This part carries a 26 kg robot arm on its bench plate and lets the supply in. Heights count from the plate's face, angles about the arm's vertical axis.

- Plate: four M8 threads at 74 mm radius (45°, 135°, 225°, 315°); two 6 mm dowels stand 10 mm high at the same radius (0°, 180°).
- Arm: a 109.9 mm spigot with an O-ring enters from above by 10.7 mm; its shoulder lies at 55.5 mm. It has twelve radial M4 threads at 50 mm height, every 30°, except that the one at 0° stands at 5°. A rubber band 11.5 mm high covers the screws on a 117.6 mm seat 11 mm high; its lip stands above the seat.
- Supply socket at 270°, 23 mm up: 23.6 mm body, four M3 screws on a 26 mm square.
- Inside, an earth screw and a cable clip, both M4.
- Peak load is 325 N m, tilting or twisting: a joint's brake can hold that much before it slips, when it catches the moving arm. The motors alone give 204 N m.
- IP54; stay within 105 mm radius.
- 1,500 a year.

The part is a hollow pot with a flange and a side boss. At 1,500 a year a gravity die pays, and A356 suits it. The sole, coupling ring and socket face are machined.

The flange is 172 mm across and 18 mm thick. At peak tilt the worst M8 carries 325 / (2 × 0.074) = 2,200 N, on a spot face 17 mm wide. One dowel has a round hole; the other has a radial slot 8 mm long, so small errors in spacing don't jam the foot.

The neck's wall runs from about 10 mm at the flange to 7.5 mm under the ring, which gives both sides their draft. The ring is bored to 110 mm and turned to 117.6 mm outside, with countersunk radial holes, so the screw heads lie under the band.

A boss about 40 mm wide gives the socket a flat face. The floor is 10.5 mm thick, so both M4 threads, 7 mm deep, end blind and let nothing in from below.

The part in CadQuery (millimetres):

```python
"""Foot."""

import math
import cadquery as cq

SHOULDER_HEIGHT = 122
SHOULDER_OFFSET = 140.5
PITCH = {2.5: 0.45, 3: 0.5, 4: 0.7, 6: 1, 8: 1.25, 10: 1.5}
CLEAR = {2.5: 2.9, 3: 3.4, 4: 4.5, 6: 6.6, 8: 9}
SUNK_HEAD, SINK = 2.24, 0.2  # ISO 10642 head in diameters, and how far it lies under a round face
LEAD_IN = 0.5
CAST_STOCK = 1.5
BAND_T = 1.2
ODD_SCREW = 5


class Module:
    """The sizes of one size of joint module."""

    def __init__(self, r, port_r, port, ring, offset, spigot_r, m, radials):
        self.r = r
        self.port_r = port_r
        self.ring = ring
        self.spigot_r = spigot_r
        self.m = m
        self.radials = radials
        self.band_r = port_r - BAND_T
        self.shoulder = port - offset


LARGE = Module(r=61, port_r=60, port=74, ring=11, offset=SHOULDER_OFFSET, spigot_r=55, m=4, radials=12)
FOOT_R, FOOT_T, FOOT_CIRCLE, FOOT_BOLTS, DOWEL_D = 86, 18, 74, (45, 135, 225, 315), 6
FOOT_TOP = SHOULDER_HEIGHT + LARGE.shoulder
FOOT_FLOOR, FOOT_ROOM_R, EARTH_AT = 10.5, 51, (26, -10)
DOWEL_PLAY, FOOT_SLOT = 0.02, (8, 11)  # the second dowel stands in a radial slot of this length and depth
CLIP_AT = (-10, -32)
FLOOR_THREAD = 7
BOSS_W = 40
BOSS_TOP = 42
BOSS_FACE = 87
SOCKET_Z = 23
SOCKET_BORE = 24
SOCKET_HOLES = 26
SOCKET_THREAD = 7
SPOT_FACE_D = 17
SPOT_FACE = 1.5
FOOT_SOCKET = cq.Plane(origin=(0, -BOSS_FACE, SOCKET_Z), xDir=(1, 0, 0), normal=(0, -1, 0))


def spaced(count, start=0):
    return [start + 360 * k / count for k in range(count)]


def radials(j):
    return [ODD_SCREW, *spaced(j.radials)[1:]]


def turned(points, z=0):
    """A round piece from the (radius, height) corners of its half section."""
    return cq.Workplane("XZ", origin=(0, 0, z)).polyline(points).close().revolve(360, (0, 0, 0), (0, 1, 0))


def drilled(*steps):
    """A hole down from z = 0 in steps of (diameter, depth), ending in the drill's point."""
    points, top = [(0, 0)], 0
    for d, depth in steps:
        points += [(d / 2, -top), (d / 2, -depth)]
        top = depth
    return turned(points + [(0, -top - 0.3 * steps[-1][0])])


def tap_drill_depth(m, depth):
    return depth + 2 * PITCH[m]


def tapped(m, depth):
    return drilled((m, depth), (m - PITCH[m], tap_drill_depth(m, depth)))


def holes(places, hole):
    """The same hole at each point of a workplane."""
    return places.eachpoint(lambda at: hole.val().moved(at), True)


def ring_cuts(j, z):
    """What is machined off a coupling ring: its face, the bore for the spigot and the band's seat."""
    return turned([(0, -j.ring), (j.spigot_r, -j.ring), (j.spigot_r, -LEAD_IN), (j.spigot_r + LEAD_IN, 0),
                   (j.band_r, 0), (j.band_r, -j.ring), (j.r + 5, -j.ring), (j.r + 5, 5), (0, 5)], z)


def radial_screw(j, z):
    """The countersunk hole of a coupling ring's radial screw, along x."""
    rim, clear_r, depth = SUNK_HEAD * j.m / 2 + SINK, CLEAR[j.m] / 2, j.band_r - j.spigot_r + 0.5
    return (
        cq.Workplane("XZ", origin=(j.band_r, 0, z - j.ring / 2))
        .polyline([(1, 0), (1, rim + 1), (clear_r - rim, clear_r), (-depth, clear_r), (-depth, 0)])
        .close()
        .revolve(360, (0, 0, 0), (1, 0, 0))
    )


def foot_casting():
    top, neck_r = FOOT_TOP + CAST_STOCK, LARGE.port_r
    casting = (
        turned([(0, -CAST_STOCK), (FOOT_R, -CAST_STOCK), (FOOT_R - 0.7, FOOT_T), (neck_r + 1.3, FOOT_T), (neck_r, top), (0, top)])
        .edges(cq.selectors.BoxSelector((-1, -1, FOOT_T - 0.1), (1, 1, FOOT_T + 0.1)))
        .fillet(2)
    )
    boss = (
        cq.Workplane("XY", origin=(0, -BOSS_FACE - CAST_STOCK - 1 + 42 / 2, -CAST_STOCK))
        .rect(BOSS_W + 2, 42)
        .extrude(BOSS_TOP + CAST_STOCK, taper=2)
        .faces(">Z").edges("|Y")
        .fillet(4)
    )
    room = (
        turned([(0, FOOT_FLOOR), (FOOT_ROOM_R, FOOT_FLOOR), (LARGE.spigot_r - CAST_STOCK, top), (0, top)])
        .faces("<Z").edges()
        .fillet(1.5)
    )
    return casting.union(boss).cut(room)


# the foot's underside and the socket's face are machined flat
machined = cq.Workplane("XY", origin=(0, -BOSS_FACE, 0)).box(200, 200, 100, centered=(True, False, False))
foot = foot_casting().intersect(machined)

foot = foot.cut(ring_cuts(LARGE, FOOT_TOP))
screw = radial_screw(LARGE, FOOT_TOP)
for angle in radials(LARGE):
    foot = foot.cut(screw.rotate((0, 0, 0), (0, 0, 1), angle))

bolts = [(FOOT_CIRCLE * math.cos(math.radians(a)), FOOT_CIRCLE * math.sin(math.radians(a))) for a in FOOT_BOLTS]
foot = (
    foot.copyWorkplane(cq.Workplane("XY", origin=(0, 0, FOOT_T)))
    .pushPoints(bolts)
    .cboreHole(CLEAR[8], SPOT_FACE_D, SPOT_FACE)
    .copyWorkplane(cq.Workplane("XY", origin=(0, 0, FOOT_T)))
    .pushPoints([(FOOT_CIRCLE, 0), (-FOOT_CIRCLE, 0)])
    .hole(DOWEL_D + DOWEL_PLAY)
)
slot = cq.Workplane("XY").center(-FOOT_CIRCLE, 0).slot2D(FOOT_SLOT[0], DOWEL_D + DOWEL_PLAY).extrude(FOOT_SLOT[1])
foot = foot.cut(slot)

foot = foot.cut(holes(cq.Workplane(FOOT_SOCKET).pushPoints([(0, 0)]), drilled((SOCKET_BORE, BOSS_FACE - FOOT_ROOM_R + 4))))
foot = foot.cut(holes(cq.Workplane(FOOT_SOCKET).rarray(SOCKET_HOLES, SOCKET_HOLES, 2, 2), tapped(3, SOCKET_THREAD)))
floor = cq.Workplane("XY", origin=(0, 0, FOOT_FLOOR)).pushPoints([EARTH_AT, CLIP_AT])
foot = foot.cut(holes(floor, tapped(4, FLOOR_THREAD)))  # blind

result = foot
```
